- Housing of an air gripper: cylinder and jaw guide. z from the rear face.
- Piston: 50 mm bore, z 9 to 24.55. Its 14 mm stem needs a 14 × 1.8 O-ring and a bush 16 across, z 28.6 to 33.6.
- Rear cap: 51.9 across, z 4 to 9, behind it an SB 52 snap ring (groove 53.5 × 1.6, from z 2.5).
- Three steel jaws at 120°, sliding radially: foot 18 × 9, sole at z 38; neck 10; finger face at z 55.
- Cam: three 15 mm lobes, 32 across, z 34 to 50.15.
- Cover: 35 × 1.5, three M3 screws on a 25 circle between the jaws.
- Robot plate: 52 spigot, 2 high; on a 62 circle a 4 mm dowel in line with a jaw and, between jaws, three screws, M6 from behind or M5 from the front.
- Four round 4 mm switches, two M5 fittings.
- 0.6 MPa; each jaw lifts with up to 580 N. Coolant mist.
- 2,000 a year.

The four switch grooves are undercut, and 2,000 bodies would mean 8,000 milled grooves a year. I take 6061-T6 extruded with the grooves in it, then saw it, turn it from both ends and mill the front. Hard anodising, 25 µm, gives the bore and jaw slots a hard surface, and the slots' guiding gaps are cut that much wider.

The 62 circle sets the diameter. At 70 mm there is 1.0 mm outside each M6 thread, and 31 − 3 − 26.75 = 1.25 mm between thread and snap-ring groove. One 5.1 mm hole clears M5 and takes the M6 thread. Pockets 12 deep sink the M5 heads.

The front face is at z 52, so the lips over the jaws' feet are 5 mm thick and the finger faces stand 3 mm proud. The lips' roots have R0.8. The cam's pocket follows its lobes with 0.3 mm of room, which leaves 1.5 mm of metal beside the cover's threads below its lead-in. The bore is 0.8 mm wider at the rear, so that the piston's seal passes the port drilling unharmed.

CAD program (CadQuery, mm):

```python
"""Body. Cylinder at the rear, cam pocket and three T-slots at the front."""

import math
import cadquery as cq

COAT_UM = 25  # undyed hard anodising, half of which grows outward
COAT = COAT_UM / 1000  # what it takes from a slot or bore
LEAD = 0.5  # lead-in chamfers
BREAK = 0.3  # broken edges
BODY_D = 70
BODY_L = 52
RIM_W, RIM_ANGLE = 4, 30  # front chamfer
RIM_SLOPE = math.tan(math.radians(RIM_ANGLE))
RIM_H = RIM_W * RIM_SLOPE
BODY_R = BODY_D / 2
JAW_ANGLES = (300, 180, 60)
MOUNT_ANGLES = (0, 120, 240)
GROOVE_SPREAD = 20
GROOVE_ANGLES = [a + side * GROOVE_SPREAD for a in MOUNT_ANGLES[1:] for side in (-1, 1)]
GROOVE_D = 4.2
GROOVE_AT = 31.2
GROOVE_MOUTH = 3.4
CHANNEL_AT = 33.6
CHANNEL_W = 6.2  # its sides flare at 45 degrees
MOUNT_PCD = 62
MOUNT_HOLE = 5.1
MOUNT_THREAD, MOUNT_THREAD_L = 6, 12
POCKET_W = 9.5
POCKET_AT = 31.25  # centre of its round end
POCKET_Z, POCKET_BLEND = 40, 0.5
DOWEL_D, DOWEL_L, DOWEL_ANGLE = 4.04, 4, 180  # 4 H9 once coated, for an ISO 2338 pin
JAW_STROKE = 6
RAMP = 40  # degrees from the axis
SLOPE = math.tan(math.radians(RAMP))
STROKE = JAW_STROKE / SLOPE
BORE = 50
SEAT_D = 52  # 52 H9 locating recess and seat of the cap
CLIP_Z, CLIP_T = 2.5, 1.5  # flat-wire snap ring SB 52, for a bore of 52
CLIP_GROOVE_D, CLIP_GROOVE_W = 53.5, 1.6  # SB 52; its shallow groove keeps clear of the mounting threads
CAP_T = 5
CAP_Z = CLIP_Z + CLIP_T
SEAT_Z = CAP_Z + CAP_T + 0.1  # the shoulder leaves room to seat the circlip
SEAL_LEAD_W, SEAL_LEAD_L = 0.4, 1.1  # 20 degree lead-in for the piston's seal
CAP_LEAD_W, CAP_LEAD_L = 0.5, 1.4  # 20 degree lead-in behind the circlip groove, which opens wider than the cap's seal
REAR_LEAD_L = 0.9  # the same width at 30 degrees, which leaves the locating recess its land
PISTON_T = 8.4
PISTON_Z = CAP_Z + CAP_T
STEM_HOLE = 14.3  # the lands beside the rod seal never touch the stem
WALL_Z = PISTON_Z + PISTON_T + STROKE
FLOOR_Z = 33.7  # front of the dividing wall
BUSH_D = 16
BUSH_Z = 28.6
BUSH_LEAD_W = 0.2
BUSH_LEAD_L = 0.6
ROD_GROOVE = (17, 2.4, 26.6)
CLOSE_PORT = (-19, 28.5)
OPEN_PORT = (19, 10)
PORT_SEAT_D, PORT_SEAT_H = 10, 1.5
PORT_THREAD, PORT_THREAD_L, PORT_DRILL, PORT_DRILL_L = 5, 5.5, 4.2, 6.7  # depths
DUCT_D, DUCT_AT, DUCT_PAST = 2.5, 22.5, 1.5  # air drillings
ENTRY_Z = 11.5  # the cylinder is wider up to here, so that the piston's seal goes in clear of the rear drilling
JAW_IN = 11
JAW_Z = 38
NECK_W = 10  # 10 h9 for the finger
FOOT_T = 9
LIP_BREAK = 0.7
SLOT_W, SLOT_ROOT = 19, 0.8
SLOT_END = 13  # centre of the T-slot's round end
FLARE_AT = math.sqrt(BODY_R**2 - (NECK_W / 2) ** 2) - BREAK  # the slot's flanks flare from here
RELIEF_H = 0.5
RELIEF_END = 28  # centre of its round end; further in, the floor carries the hook at the jaw's inner end, by which the cam moves it, so that a jaw's bearing keeps its length when open
CAM_D, LOBE_W, LOBE_CORNER, LOBE_ROOT = 32, 15, 3, 3.5
CAM_ROOM = 0.3
COVER_T = 1.5
COVER_Z = BODY_L - COVER_T
RECESS_D, RECESS_BREAK = 35.4, 0.1
SCREW_PCD = 25
SCREW_D = 3
SCREW_THREAD_L, SCREW_DRILL, SCREW_DRILL_L = 7.5, 2.5, 9


def turned(angles, x=0, z=0):
    return [cq.Location((0, 0, 0), (0, 0, 1), a) * cq.Location((x, 0, z)) for a in angles]


def placed(tool, places):
    """Copies of a tool, one at each place."""
    return cq.Workplane("XY").newObject([tool.val().moved(place) for place in places])


def groove_points(groove, land_d):
    """A seal groove's corners in a turned profile, from the rear forward."""
    d, width, z = groove
    return [(land_d / 2, z - width / 2), (d / 2, z - width / 2), (d / 2, z + width / 2), (land_d / 2, z + width / 2)]


def drilled(d, depth, thread=0, thread_l=0, sink=0):
    """What a 118 degree drill takes out below z = 0, with its thread or its countersink."""
    point = d / 2 / math.tan(math.radians(59))
    mouth = max(thread, d) / 2
    top = [(mouth + sink, 0), (mouth, -sink)] if sink else [(mouth, 0)]
    step = [(mouth, -thread_l), (d / 2, -thread_l)] if thread else []
    points = [(0, -depth - point), (d / 2, -depth), *reversed(top + step), (0, 0)]
    return cq.Workplane("XZ").polyline(points).close().revolve(360, (0, 0, 0), (0, 1, 0))


def sensor_groove():
    """A round groove with a narrow mouth and a flared channel outside it."""
    flare = 3
    half = CHANNEL_W / 2
    mouth = cq.Workplane("XY").moveTo(GROOVE_AT + GROOVE_D / 2, 0).rect(GROOVE_D, GROOVE_MOUTH).extrude(BODY_L)
    channel = (
        cq.Workplane("XY")
        .polyline([
            (CHANNEL_AT, -half), (CHANNEL_AT + flare, -half - flare),
            (CHANNEL_AT + flare, half + flare), (CHANNEL_AT, half),
        ])
        .close()
        .extrude(BODY_L)
    )
    return cq.Workplane("XY").moveTo(GROOVE_AT, 0).circle(GROOVE_D / 2).extrude(BODY_L).union(mouth).union(channel)


def cam_prism(room=0):
    """Three lobes, between which the body keeps metal for the cover's screws."""
    lobe = cq.Workplane("XY").moveTo(CAM_D / 2, 0).rect(CAM_D, LOBE_W + 2 * room).extrude(BODY_L)
    return (
        placed(lobe, turned(JAW_ANGLES))
        .combine()
        .intersect(cq.Workplane("XY").circle(CAM_D / 2 + room).extrude(BODY_L))
        .edges("|Z").filter(lambda e: math.hypot(e.Center().x, e.Center().y) < LOBE_W)
        .fillet(LOBE_ROOT - room)
        .edges("|Z").filter(lambda e: math.hypot(e.Center().x, e.Center().y) > LOBE_W)
        .fillet(LOBE_CORNER + room)
    )


def bore_profile():
    """Recess, circlip groove, cap seat, cylinder, rod seal groove and the bush's seat, from the rear forward."""
    seat, bore, hole, bush = (SEAT_D + COAT) / 2, (BORE + COAT) / 2, STEM_HOLE / 2, (BUSH_D + COAT) / 2
    clip_end = CLIP_Z + CLIP_GROOVE_W
    return [
        (seat + CAP_LEAD_W, 0), (seat, REAR_LEAD_L), (seat, CLIP_Z), (CLIP_GROOVE_D / 2, CLIP_Z), (CLIP_GROOVE_D / 2, clip_end),
        (seat + CAP_LEAD_W, clip_end), (seat, clip_end + CAP_LEAD_L), (seat, SEAT_Z),
        (bore + SEAL_LEAD_W, SEAT_Z), (bore + SEAL_LEAD_W, ENTRY_Z), (bore, ENTRY_Z + SEAL_LEAD_L), (bore, WALL_Z),
        (hole + BREAK, WALL_Z), (hole, WALL_Z + BREAK), *groove_points(ROD_GROOVE, STEM_HOLE), (hole, BUSH_Z),
        (bush, BUSH_Z), (bush, FLOOR_Z - BUSH_LEAD_L), (bush + BUSH_LEAD_W, FLOOR_Z),
    ]


def rounded_slot(end, width, z, height, root):
    """What a cutter with rounded corners takes out above z, from the round end at x = end outward."""
    return (
        cq.Workplane("XY", origin=(0, 0, z))
        .moveTo(end + BODY_R / 2, 0)
        .slot2D(BODY_R + width, width)
        .extrude(height)
        .faces("|Z").edges()
        .fillet(root)
    )


def at_groove_end(edge):
    """Whether an edge belongs to the front end of a sensor groove."""
    middle = edge.positionAt(0.5)
    ends = [cq.Vector(*place.toTuple()[0]) for place in turned(GROOVE_ANGLES, GROOVE_AT, BODY_L)]
    return edge.Length() < 2 * GROOVE_D and any((middle - end).Length < CHANNEL_W for end in ends)


def at_pocket_mouth(edge):
    """Whether an edge lies where a mounting pocket opens through the turned outside."""
    p = edge.positionAt(0.5)
    r = math.hypot(p.x, p.y)
    front = BODY_L - max(0, r - (BODY_R - RIM_W)) * RIM_SLOPE
    outside = r > BODY_R - 0.01 or p.z > front - 0.01
    off = math.remainder(math.atan2(p.y, p.x), math.radians(120))
    return outside and p.z > POCKET_Z - 0.01 and abs(r * math.sin(off)) < POCKET_W / 2 + 0.01


def at_cam_mouth(edge):
    """Whether an edge lies where the cam pocket opens into the cover's recess."""
    p = edge.positionAt(0.5)
    return abs(p.z - COVER_Z) < 0.01 and math.hypot(p.x, p.y) < RECESS_D / 2 - BREAK


def port_place(port):
    """On the port's seat, looking outward."""
    angle, z = port
    out = cq.Vector(math.cos(math.radians(angle)), math.sin(math.radians(angle)), 0)
    return cq.Location(cq.Plane(out * (BODY_R - PORT_SEAT_H) + cq.Vector(0, 0, z), (0, 0, 1), out))


# turned outside and inside
body = (
    cq.Workplane("XZ")
    .polyline([
        (BODY_R - LEAD, 0), (BODY_R, LEAD), (BODY_R, BODY_L - RIM_H), (BODY_R - RIM_W, BODY_L),
        (RECESS_D / 2 + RECESS_BREAK, BODY_L), (RECESS_D / 2, BODY_L - RECESS_BREAK), (RECESS_D / 2, COVER_Z),
        ((BUSH_D + COAT) / 2 + BUSH_LEAD_W, COVER_Z), *reversed(bore_profile()),
    ])
    .close()
    .revolve(360, (0, 0, 0), (0, 1, 0))
)
body = body.cut(placed(sensor_groove(), turned(GROOVE_ANGLES)))
body = body.edges().filter(at_groove_end).chamfer(BREAK)  # groove ends

# pockets for the mounting screws' heads
pocket = rounded_slot(POCKET_AT, POCKET_W, POCKET_Z, BODY_L, POCKET_BLEND)
body = body.cut(placed(pocket, turned(MOUNT_ANGLES)))
body = body.edges().filter(at_pocket_mouth).chamfer(BREAK)

# cam pocket, with a lead-in
body = body.cut(cam_prism(CAM_ROOM).translate((0, 0, FLOOR_Z)))
body = body.edges().filter(at_cam_mouth).chamfer(LEAD)

# jaw slots
jaw_slot = cq.Workplane("XY").moveTo(BODY_R / 2, 0).rect(BODY_R, NECK_W + COAT).extrude(BODY_L)
body = body.cut(placed(jaw_slot, turned(JAW_ANGLES, JAW_IN, JAW_Z)))

# grease reliefs and the slots' flared mouths
half = (NECK_W + COAT) / 2
flared_mouth = (
    cq.Workplane("XY")
    .polyline([(FLARE_AT, -half), (FLARE_AT + half, -2 * half), (FLARE_AT + half, 2 * half), (FLARE_AT, half)])
    .close()
    .extrude(BODY_L)
)
relief = (
    cq.Workplane("XY")
    .moveTo(RELIEF_END + BODY_R / 2, 0)
    .slot2D(BODY_R + NECK_W + COAT, NECK_W + COAT)
    .extrude(BODY_L)
    .union(flared_mouth)
)
body = body.cut(placed(relief, turned(JAW_ANGLES, 0, JAW_Z - RELIEF_H)))

# undercuts for the feet
undercut = rounded_slot(SLOT_END, SLOT_W, JAW_Z - COAT / 2, FOOT_T + COAT, SLOT_ROOT)
body = body.cut(placed(undercut, turned(JAW_ANGLES)))

# the lips clear the roots of the jaws' necks
lip = (
    cq.Workplane("YZ")
    .polyline([
        (-half - LIP_BREAK, 0), (half + LIP_BREAK, 0),
        (half - LIP_BREAK, 2 * LIP_BREAK), (-half + LIP_BREAK, 2 * LIP_BREAK),
    ])
    .close()
    .extrude(BODY_R)
)
body = body.cut(placed(lip, turned(JAW_ANGLES, JAW_IN, JAW_Z + FOOT_T + COAT / 2)))

# mounting holes and threads, dowel hole and the cover's screw holes
mount_hole = drilled(MOUNT_HOLE, BODY_L, sink=BREAK)
body = body.cut(placed(mount_hole, turned(MOUNT_ANGLES, MOUNT_PCD / 2, POCKET_Z)))
mount_thread = cq.Workplane("XY").circle(MOUNT_THREAD / 2).extrude(MOUNT_THREAD_L)
body = body.cut(placed(mount_thread, turned(MOUNT_ANGLES, MOUNT_PCD / 2)))
dowel_hole = drilled(DOWEL_D, DOWEL_L + LEAD, sink=BREAK).rotate((0, 0, 0), (1, 0, 0), 180)
body = body.cut(placed(dowel_hole, turned([DOWEL_ANGLE], MOUNT_PCD / 2)))
screw_hole = drilled(SCREW_DRILL, SCREW_DRILL_L, SCREW_D, SCREW_THREAD_L, BREAK)
body = body.cut(placed(screw_hole, turned(MOUNT_ANGLES, SCREW_PCD / 2, COVER_Z)))

# air ports
ports = [port_place(CLOSE_PORT), port_place(OPEN_PORT)]
port_seat = cq.Workplane("XY").circle(PORT_SEAT_D / 2).extrude(2 * PORT_SEAT_H)
body = body.cut(placed(port_seat, ports))
body = body.cut(placed(drilled(PORT_DRILL, PORT_DRILL_L, PORT_THREAD, PORT_THREAD_L), ports))
body = body.cut(placed(drilled(DUCT_D, BODY_R - PORT_SEAT_H - DUCT_AT + DUCT_PAST), ports))

# from the rod side into the closing port
duct = drilled(DUCT_D, CLOSE_PORT[1] - WALL_Z + DUCT_PAST).rotate((0, 0, 0), (1, 0, 0), 180)
body = body.cut(placed(duct, turned([CLOSE_PORT[0]], DUCT_AT, WALL_Z)))

result = body
```
